- One of twelve overlapping leaves that close a lens's iris; 60,000 a year.
- Datum: the lens axis. The pivot pin is at 13 mm radius. With the iris open, the drive pin is also at 13 mm, 145° further round.
- Each pin has a 0.8 mm tenon to be riveted into the leaf, one from each face.
- Open: the leaf must clear a 21.4 mm hole. Closed, after swinging 41.4° inward about its pivot: the hole should be about 3.6 mm, and the drive pin is at 13.95 mm radius.
- The chamber is 32.6 mm across and 0.7 mm high, for all twelve.
- The leaves slide dry on one another and must flex over their neighbours. Light falls on them.

Twelve leaves share 0.7 mm, so each is 0.05 mm thick: even all stacked they take 0.6 mm. Spring steel at that thickness bends over its neighbour and comes back flat. Blackening cuts reflections.

The leaf is an arc of 13 mm radius and 4 mm width. Open, it lies concentric with the lens, and its inner edge at 11 mm clears the 10.7 mm edge of the hole. Swinging 41.4° shifts the arc's centre by 2 x 13 x sin 20.7° = 9.2 mm, which leaves the edge 1.8 mm from the axis and a 3.6 mm hole.

The width also has a limit outside. The round end reaches 2 mm past the drive pin, to 15.95 mm radius when closed, against a chamber wall at 16.3 mm.

At 60,000 a year a blanking tool pays. The 0.8 mm holes keep 1.6 mm of metal round them, and the edges must be free of burr to slide.

CAD program (FreeCAD, mm):

```python
"""Blade. Its origin is the pivot; the drive pin's hole lies on +X."""

import FreeCAD as App
import Part
from FreeCAD import Vector
from math import cos, radians, sin

BLADE_R = 13
BLADE_W = 4
BLADE_T = 0.05
BLADE_ARC = 145
TENON = 0.8
CHORD = 2 * BLADE_R * sin(radians(BLADE_ARC / 2))
BLADE_LINE = [(0, 0), (CHORD / 2, BLADE_R * (cos(radians(BLADE_ARC / 2)) - 1)), (CHORD, 0)]

# Half the blade's width, along and across the chord at the ends of the arc
dx = BLADE_W / 2 * sin(radians(BLADE_ARC / 2))
dy = BLADE_W / 2 * cos(radians(BLADE_ARC / 2))
mid_x, mid_y = BLADE_LINE[1]

outline = [
    Part.Arc(Vector(-dx, -dy), Vector(mid_x, mid_y - BLADE_W / 2), Vector(CHORD + dx, -dy)),
    Part.Arc(Vector(CHORD + dx, -dy), Vector(CHORD + dy, dx), Vector(CHORD - dx, dy)),
    Part.Arc(Vector(CHORD - dx, dy), Vector(mid_x, mid_y + BLADE_W / 2), Vector(dx, dy)),
    Part.Arc(Vector(dx, dy), Vector(-dy, dx), Vector(-dx, -dy)),
]
blade = Part.Face(Part.Wire([arc.toShape() for arc in outline])).extrude(Vector(0, 0, BLADE_T))
tenon_holes = [
    Part.makeCylinder(TENON / 2, BLADE_T, Vector(x, y, 0))
    for x, y in BLADE_LINE[::2]
]

result = blade.cut(tenon_holes)
Part.show(result)
```
